The drone's pusher propeller is held on the motor's shaft by one fastener, at the very tail of the motor, and that fastener is yours.

The shaft is 6 mm with an M6 thread and stands 8 mm out of the propeller's hub. The hub's face is flat and 26 mm across. Peak torque is 0.45 N m at 9,000 rpm, passed on by friction between the clamped faces. Thrust presses the hub towards the motor, away from you. When the motor is stopped its controller brakes the propeller, and the hub then drags the nut the way it unscrews.

Propellers get changed in the field with gloves on, so the only tool should be a 3 mm bar from any pocket. The air leaves the aircraft here, so keep it smooth and well balanced. Nothing limits the length. 40 a year.

Nut and tail cone become one piece, turned from 6061-T6 so that it runs true: 18 mm across the base, 22 mm long, tapering to a rounded tip.

If the nut's face alone had to pass on 0.45 N m, at a friction of 0.15 and a mean radius of 6.5 mm, it would need about 460 N of clamping. With friction in the thread and under the face, that takes some 0.75 N m of tightening, easy with a short bar. Under power the hub drags the nut tighter, but the brake drags it loose, so clamping alone isn't trusted: the shaft's thread gets a drop of low-strength thread locker at every change of propeller. That can take hours to set on anodised aluminium or in the cold, so the motor stays off for the time the locker's data sheet gives.

The M6 thread is 10 mm deep for 8 mm of shaft, so the nut seats on the hub before the shaft bottoms. The bar's hole crosses at 17 mm and is drilled 3.3 mm: at 3 mm it would have no play for a 3 mm bar, and a worn or burred one wouldn't go in. It passes 0.85 mm beyond the tip of the thread's drill, so the two don't meet. The cone slopes there and a drill would wander, so each mouth has a 4 mm spot face, milled to 8 mm across the pair. The two faces match, which keeps the balance.

The model, in build123d:

```python
"""Spinner. The propeller's nut; a bar through the cross hole tightens it."""

import math
from build123d import *

X = Vector(1, 0, 0)
Z = Vector(0, 0, 1)
sin, cos, tan = ((lambda angle, f=f: f(math.radians(angle))) for f in (math.sin, math.cos, math.tan))
PITCH = {2: 0.4, 2.5: 0.45, 3: 0.5, 4: 0.7, 5: 0.8, 6: 1, 8: 1.25, 10: 1.5}
DRILL_POINT = 118
PROP_SHAFT = 6
SPINNER_D, SPINNER_LENGTH, SPINNER_THREAD, SPINNER_BAR = 18, 22, 10, (3.3, 17)  # the cross hole has 0.3 of play for a 3 mm bar
SPINNER_SPOT_D, SPINNER_SPOT_FLATS = 4, 8  # a spot face at each mouth of the cross hole, for the drill to start on


def outline(*corners):
    """A flat face through corners (x, y), or (x, y, radius) where they are rounded."""
    points, ends = [Vector(c[0], c[1]) for c in corners], []
    for k, corner in enumerate(corners):
        p, a, b = points[k], (points[k - 1] - points[k]).normalized(), (points[(k + 1) % len(points)] - points[k]).normalized()
        if len(corner) == 2:
            ends.append((p, None, p))
            continue
        half, r = a.get_angle(b) / 2, corner[2]
        ends.append((p + a * r / tan(half), p + (a + b).normalized() * (r / sin(half) - r), p + b * r / tan(half)))
    edges = []
    for (start, middle, end), after in zip(ends, ends[1:] + ends[:1]):
        if middle is not None:
            edges.append(Edge.make_three_point_arc(start, middle, end))
        if (after[0] - end).length > 1e-6:
            edges.append(Edge.make_line(end, after[0]))
    face = Face(Wire(edges))
    return face if face.normal_at().Z > 0 else -face


def rod(a, b, d, d_end=None):
    a, b = Vector(a), Vector(b)
    base, length = Plane(a, z_dir=b - a), (b - a).length
    return Solid.make_cylinder(d / 2, length, base) if d_end in (None, d) else Solid.make_cone(d / 2, d_end / 2, length, base)


def cut(*solids):
    add(list(solids), mode=Mode.SUBTRACT)


def hole(start, way, d, depth, point=False):
    """A hole from start; with point, it ends in the drill's cone."""
    end = Vector(start) + way * depth
    cut(rod(start, end, d), *([rod(end, end + way * (d / 2 / tan(DRILL_POINT / 2)), d, 0)] if point else []))


def through(spots, way, d, reach=70):
    """Holes that run right through, both ways from their spots."""
    cut(*(rod(Vector(p) - way * reach, Vector(p) + way * reach, d) for p in spots))


def tapped(start, way, d, depth):
    """A blind thread, drilled three pitches deeper."""
    hole(start, way, d - PITCH[d], depth + 3 * PITCH[d], point=True)
    hole(start, way, d, depth)


def turn(*profile, at=(0, 0, 0)):
    """Revolves a half section (radius, z) about the upright through at."""
    revolve(Pos(at) * (Plane.XZ * outline(*profile)), Axis(at, Z))


SPINNER_PROFILE = [(SPINNER_D / 2, 0), (SPINNER_D / 2, 9, 12), (3, SPINNER_LENGTH, 3), (0, SPINNER_LENGTH)]

with BuildPart() as spinner:
    turn((0, 0), *SPINNER_PROFILE)
    tapped((0, 0, 0), Z, PROP_SHAFT, SPINNER_THREAD)
    for out in (X, -X):
        hole(Z * SPINNER_BAR[1] + out * SPINNER_SPOT_FLATS / 2, out, SPINNER_SPOT_D, SPINNER_D / 2)
    through([Z * SPINNER_BAR[1]], X, SPINNER_BAR[0])

result = spinner.part
```
